In the base of a robot arm, a motor pinion drives a hollow reducer through this gear. Heights count upward from the end face of the reducer's sun, which has a 91.96 mm flange and six M5 threads on an 80 mm circle. The pinion has 31 teeth of module 1.5, stands 109.5 mm from the axis and spans −5 to +17 mm. A thin bearing, 60 × 78 × 10, steadies the gear from +24 to +34. A fixed 45 mm cable tube passes through the middle. The greased room around the gear has a radius of 113 mm and runs from −16 to +28. The gear carries 38 N m at peak and turns at up to 790 rpm, starting and reversing all day. We build 300 arms a year.

A centre distance of 109.5 mm at module 1.5 makes 146 teeth in all, so this gear has 115, with a pitch diameter of 172.5 mm. At 38 N m the tooth force is 38 / 0.086 = 440 N. On an 18 mm face that bends a tooth by only about 37 MPa, so wear decides the material: 42CrMo4, turned and hobbed, with induction-hardened teeth.

The face runs from −3 to +15 mm, so the pinion overlaps it by 2 mm at each side. A 92 mm recess, 3 mm deep, centres the gear on the sun, and six 5.5 mm holes take its screws. The hub is 60.02 mm for a light press in the bearing, above a 66 mm shoulder that leaves room for the screw heads. Hub and recess are ground after hardening, because heat moves them. The 50 mm bore clears the cable tube by 2.5 mm.

CAD program (CadQuery, mm):

```python
"""J1 centre gear. Here z counts up from the floor under the arm; the end face of the reducer's sun lies at z = 290."""

import math
import cadquery as cq

CLEAR = {5: 5.5}
LEAD = 0.5  # lead-in on bores and spigots
PRESS = 0.02
BORE = 50
MODULE = 1.5
WHEEL_TEETH = 115
BACKLASH = 0.08
WHEEL_Z, WHEEL_HUB, WHEEL_SHOULDER = (287, 305), 60 + PRESS, 66
WHEEL_BEARING, WHEEL_BEARING_Z = (60, 78, 10), 314
SUN_FLANGE = 92
SUN_TOP = 290
SUN_PCD = 80


def polar(radius, angle):
    return radius * math.cos(math.radians(angle)), radius * math.sin(math.radians(angle))


def half_tooth(teeth, radius):
    """Half the angle that an involute tooth fills at this radius."""
    pressure, pitch = math.radians(20), MODULE * teeth / 2
    roll = math.acos(min(1, pitch * math.cos(pressure) / radius))
    return (math.pi * MODULE / 2 - BACKLASH) / (2 * pitch) + math.tan(pressure) - pressure - math.tan(roll) + roll


def spur_outline(sketch, teeth):
    """Involute teeth, the first one on x."""
    pitch = MODULE * teeth / 2
    radii = [pitch + MODULE * h for h in (-1.25, -0.8, -0.4, 0, 0.5, 1.05)]
    for k in range(teeth):
        rise, fall = ([polar(r, 360 * k / teeth + side * math.degrees(half_tooth(teeth, r))) for r in radii] for side in (-1, 1))
        sketch = sketch.lineTo(*rise[0]) if k else sketch.moveTo(*rise[0])
        sketch = (
            sketch.spline(rise[1:], includeCurrent=True)
            .lineTo(*fall[-1])
            .spline(fall[-2::-1], includeCurrent=True)
        )
    return sketch.close()


def tooth_gaps(teeth, low, high):
    blank = cq.Workplane("XY", origin=(0, 0, low - 1)).circle(MODULE * (teeth + 4) / 2)
    return spur_outline(blank, teeth).extrude(high - low + 2, combine=False)


low, high = WHEEL_Z
top = WHEEL_BEARING_Z + WHEEL_BEARING[2]
tip, shoulder, hub = MODULE * (WHEEL_TEETH + 2) / 2, WHEEL_SHOULDER / 2, WHEEL_HUB / 2
recess, bore = SUN_FLANGE / 2, BORE / 2

profile = [
    (tip - LEAD, low),
    (tip, low + LEAD),
    (tip, high - LEAD),
    (tip - LEAD, high),
    (shoulder, high),
    (shoulder, WHEEL_BEARING_Z - LEAD),
    (shoulder - LEAD, WHEEL_BEARING_Z),
    (hub, WHEEL_BEARING_Z),
    (hub, top - LEAD),
    (hub - LEAD, top),
    (bore + LEAD, top),
    (bore, top - LEAD),
    (bore, SUN_TOP + LEAD),
    (bore + LEAD, SUN_TOP),
    (recess, SUN_TOP),
    (recess, low + LEAD),
    (recess + LEAD, low),
]

wheel = (
    cq.Workplane("XZ")
    .polyline(profile)
    .close()
    .revolve(360, (0, 0, 0), (0, 1, 0))
    .copyWorkplane(cq.Workplane("XY", origin=(0, 0, high)))
    .polarArray(SUN_PCD / 2, 0, 360, 6)
    .hole(CLEAR[5], high - SUN_TOP)
    .cut(tooth_gaps(WHEEL_TEETH, *WHEEL_Z))
)

result = wheel
```
